Behind the operating panel of a small industrial drive sit a display and two signal lamps, and this part lets both be seen while it covers them. Take the panel's outer face and the display's centre as datum. A foil 0.28 mm thick forms that face, with an opening of 24.6 x 17.7 mm for the display and two of 4.4 mm for the lamps, 17.5 mm to the left, one level with the centre and one 6.1 mm above it. Under the foil is a plastic wall 2 mm thick, with a pocket 1.2 mm deep that follows this part's outline with 0.1 mm of play all round; the 0.8 mm left behind it has an opening as large as the foil's for the display and a 3.4 mm hole in line with each lamp. The display's glass starts 2.7 mm down. The lamps stand on a circuit board 11.9 mm down and are up to 1.4 mm tall. Gloved fingers will knock it; 4,000 are needed a year.

Display and lamps lie at different depths, so one clear piece does both jobs: a pane for the display and a light pipe for each lamp. Polycarbonate is clear and takes knocks, and injection moulding forms pane and pipes together.

The pane is 1.2 mm thick and reaches 1.3 mm past the display's opening all round, which gives a rim to bond under the foil. An ear at its left carries the lamps. Raised faces 0.28 mm high fill the foil's openings flush, with 0.15 mm of gap at each edge, so no ledge collects dirt.

The pipes are 3 mm across at the pane and narrow by 2 degrees a side, so that they leave the core. They end 1.6 mm above the board, just clear of the lamps.

The model, in OpenSCAD:

```openscad
// Window.
//
// The panel's outer face is at z = 121, with z pointing out at the operator and y up;
// the display's centre is at x = 0, y = 27.5.

$fn = 96;

LENGTH = 121;
FOIL_T = 0.28;
WINDOW = [24.6, 17.7];
WINDOW_AT = [0, 27.5];
PANE_T = 1.2;
PANE_LAP = 1.3;
LEDS = [[-17.5, 33.6], [-17.5, 27.5]];
LED_D = 4.4;
LIGHT_PIPE_D = 3;
LIGHT_PIPE_DRAFT = 2;
BOARD_T = 1.2;
CONTROL_Z = 107.9;
CONTROL_FACE = CONTROL_Z + BOARD_T;

face = LENGTH - FOIL_T;
eps = 0.01;  // overlap between joined features

module rounded_rectangle(size, r) {
    offset(r = r)
        square([size[0] - 2 * r, size[1] - 2 * r], center = true);
}

// The clear pane under the foil: the display's part and an ear for the two lamps.
module pane_outline() {
    translate(WINDOW_AT)
        rounded_rectangle([WINDOW[0] + 2 * PANE_LAP, WINDOW[1] + 2 * PANE_LAP], 1.5);
    translate([LEDS[0][0] + LED_D / 2, (LEDS[0][1] + LEDS[1][1]) / 2])
        rounded_rectangle([2 * LED_D + 1, LEDS[0][1] - LEDS[1][1] + LED_D + 1], 1.5);
}

// The parts that fill the foil's openings, flush with its outer face.
module foil_openings() {
    translate(WINDOW_AT)
        rounded_rectangle([WINDOW[0] - 0.3, WINDOW[1] - 0.3], 0.85);
    for (at = LEDS)
        translate(at)
            circle(d = LED_D - 0.3);
}

// A light pipe, LIGHT_PIPE_D across at the pane, that narrows by its draft toward the lamp.
module light_pipe() {
    z0 = face - PANE_T;
    z1 = CONTROL_FACE + 1.6;
    slope = 2 * tan(LIGHT_PIPE_DRAFT);
    translate([0, 0, z1])
        cylinder(h = z0 - z1 + eps,
                 d1 = LIGHT_PIPE_D - (z0 - z1) * slope,
                 d2 = LIGHT_PIPE_D + eps * slope);
}

union() {
    translate([0, 0, face - PANE_T])
        linear_extrude(PANE_T)
            pane_outline();
    translate([0, 0, face - eps])
        linear_extrude(FOIL_T + eps)
            foil_openings();
    for (at = LEDS)
        translate(at)
            light_pipe();
}
```
